- A sprung plunger that stops a carousel at each of 36 positions and holds it there.
- It presses up into a ring of stainless steel with 7 mm holes, 10° apart on a radius of 57 mm. The ring's underside is 66.5 mm above a base plate.
- It slides in a reamed 12 mm bore that ends 64 mm above the plate and has its floor at 10 mm.
- Below it in this bore stands a spring, 10.6 mm across, that needs about 30 mm of length and pushes with 9 N.
- The drive can give 3.4 N m at the carousel. It must push the detent out by itself, also when friction is high.
- No grease: samples pass close by.
- 150 a year.

Acetal runs dry on steel and on the bore, and turns cleanly from rod, so the piece is one turned pin, 11.9 mm across.

The tip is a 120° cone that enters the 7 mm hole by only 1.2 mm. Its flank lies 30° to the ring, so without friction the ring leaves it at 9 N × tan 30° × 57 mm = 0.3 N m. With friction at flank and guide I estimate 0.6 N m, and 2 N m in a bad case, still under the drive's 3.4. A steeper cone would hold harder, but could jam.

The tip ends in a 2.8 mm flat, which slides on the ring between holes at 1.4 MPa. The pin is 28 mm long: this leaves the spring its 30 mm and keeps 24 mm, two diameters, in the bore, so the side force doesn't cock it.

CAD program (build123d, mm):

```python
"""Detent cone."""

import math
from build123d import *

ADD = Mode.ADD
RING_Z = 66.5
DETENT_D = 7


def turned(*profile, mode=ADD):
    """A body of revolution about z through (diameter, z) corners."""
    with BuildSketch(Plane.XZ) as half:
        Polygon(*[(d / 2, z) for d, z in profile], align=None)
    revolve(half.sketch, Axis.Z, mode=mode)


CONE_RISE = 1.2
CONE_FLANK = 30
CONE_L = 28
CONE_TOP = RING_Z + CONE_RISE

with BuildPart() as cone:
    low, d, slope = CONE_TOP - CONE_L, 11.9, math.tan(math.radians(CONE_FLANK))
    turned((0, low), (d - 1, low), (d, low + 0.5), (d, RING_Z - (d - DETENT_D) / 2 * slope), (DETENT_D - 2 * CONE_RISE / slope, CONE_TOP), (0, CONE_TOP))

result = cone.part
```
